A small robot's gearmotor lies loose on the chassis board, and this part must hold it there. Measure x outward from the robot's middle along the axle, y across it, z up from the board.

- Motor: 12 mm wide, 10 mm high. The can runs from x = 9.6 to 24.6, the gearbox to 33.6. An encoder disc of 9 mm diameter reaches in to x = 3.8.
- The gearbox is open-sided, with 0.8 mm plates starting at x = 24.6, 28.8 and 32.8.
- The shaft leaves outward at z = 5. The wheel pushes up with as much as 11 N at x = 39.1, and may be pulled outward.
- The board has 2.2 mm holes at (25, ±9.6), reached from below.
- Above z = 6, a battery board begins at y = −7.5. A second motor lies beyond x = 0.
- Hair must stay out of the gears; the can should be seen.
- 10,000 a year.

The wheel lifts the motor, so the part must press down on the gearbox and pass the force to the board. At 10,000 a year a moulded ABS trough does this and covers the gears as well. Walls are about 1 mm, the roof 1.1 mm, and 1° of draft lets it leave a plain mould.

The seat is 10.1 mm high for a 10 mm motor. Two small ribs under the roof reach down to 9.8 mm, and the screws crush them onto the gearbox plates, which takes up the tolerance. Four lugs reach between the outer plates with 0.1 mm of play, so a pulled wheel cannot draw the motor out.

Two ears carry M2 nuts in hexagonal traps, 4.15 mm across flats, so one screwdriver from below is enough. With 11 N at the wheel, the ears hold roughly 20 N together. A 10.8 × 7.6 mm window shows the can and stops short of the gearbox.

The model, in build123d:

```python
"""Motor cover. A trough that clamps the motor to the chassis; its origin lies under the middle of the axle."""

from math import radians, tan
from build123d import *

MOTOR_W, MOTOR_H = 12, 10  # N20 gearmotor
M2_CLEAR = 2.2
NUT_AF = 4
MOTOR_X = 33.6
GEARBOX_L = 9
PLATE_T = 0.8
DRAFT, ROOT_R = 1, 0.5  # draft in degrees, and radius of inner corners
COVER_IN_X, COVER_W, COVER_WALL, SEAT_PLAY = 1.2, 14.6, 1.1, 0.2
SEAT_H = MOTOR_H + 0.1
COVER_H = SEAT_H + COVER_WALL
CRUSH_W, COVER_RIB_Y, COVER_GRIP = 0.4, 5.1, 0.2  # two ribs that the screws crush onto the gearbox plates
WINDOW_X, WINDOW_L, WINDOW_W, WINDOW_R = 16.7, 10.8, 7.6, 2
COVER_NOTCH_L, COVER_NOTCH_W = 0.8, 7
LUG_T, LUG_Y, LUG_PLAY = 1, 5.45, 0.1  # lugs between the gearbox plates
EAR_X, EAR_Y, EAR_W, EAR_END, EAR_H, EAR_FLOOR = 25, 9.6, 7, 12.8, 3, 1.4
NUT_PLAY = 0.15

length = MOTOR_X - COVER_IN_X
lean = tan(radians(DRAFT))
with BuildPart() as cover:
    with BuildSketch():
        with Locations((COVER_IN_X + length / 2, 0)):
            Rectangle(length, COVER_W)
    extrude(amount=COVER_H, taper=DRAFT)
    chamfer(cover.edges().group_by(Axis.Z)[-1].sort_by(Axis.X)[:-1], 0.3)
    with BuildSketch():
        with Locations((EAR_X, 0)):
            RectangleRounded(EAR_W, 2 * EAR_END, 2)
    extrude(amount=EAR_H, taper=DRAFT)
    with BuildSketch():  # the motor's seat, open toward the wheel
        with Locations((COVER_IN_X + COVER_WALL, 0)):
            Rectangle(length, MOTOR_W + SEAT_PLAY + 2 * SEAT_H * lean, align=(Align.MIN, Align.CENTER))
        with Locations((MOTOR_X - GEARBOX_L / 2, 0)):
            with GridLocations(GEARBOX_L - 2 * (PLATE_T + LUG_PLAY) - LUG_T, 2 * LUG_Y + COVER_WALL + 2 * SEAT_H * lean, 2, 2):
                Rectangle(LUG_T - 2 * SEAT_H * lean, COVER_WALL, mode=Mode.SUBTRACT)
    extrude(amount=SEAT_H, taper=DRAFT, mode=Mode.SUBTRACT)
    fillet([e for e in cover.edges().filter_by(Axis.X).filter_by_position(Axis.Z, SEAT_H - 0.01, SEAT_H + 0.01) if e.length > GEARBOX_L], ROOT_R)
    with BuildSketch(Plane.YZ.offset(MOTOR_X - 0.2)):
        for y in (-COVER_RIB_Y, COVER_RIB_Y):
            Polygon((y - CRUSH_W / 2, SEAT_H), (y, MOTOR_H - COVER_GRIP), (y + CRUSH_W / 2, SEAT_H), align=None)
    extrude(amount=-GEARBOX_L)
    with BuildSketch(Plane.XY.offset(SEAT_H)):
        with Locations((WINDOW_X, 0)):
            RectangleRounded(WINDOW_L, WINDOW_W, WINDOW_R)
        with Locations((MOTOR_X, 0)):
            RectangleRounded(2 * COVER_NOTCH_L, COVER_NOTCH_W, 0.5)
    extrude(amount=COVER_WALL, mode=Mode.SUBTRACT)
    with Locations((EAR_X, -EAR_Y), (EAR_X, EAR_Y)):
        Hole(M2_CLEAR / 2)
    with BuildSketch(Plane.XY.offset(EAR_FLOOR)):  # nut traps
        with Locations((EAR_X, -EAR_Y), (EAR_X, EAR_Y)):
            RegularPolygon((NUT_AF + NUT_PLAY) / 2, 6, major_radius=False)
    extrude(amount=EAR_H, mode=Mode.SUBTRACT)

result = cover.part
```
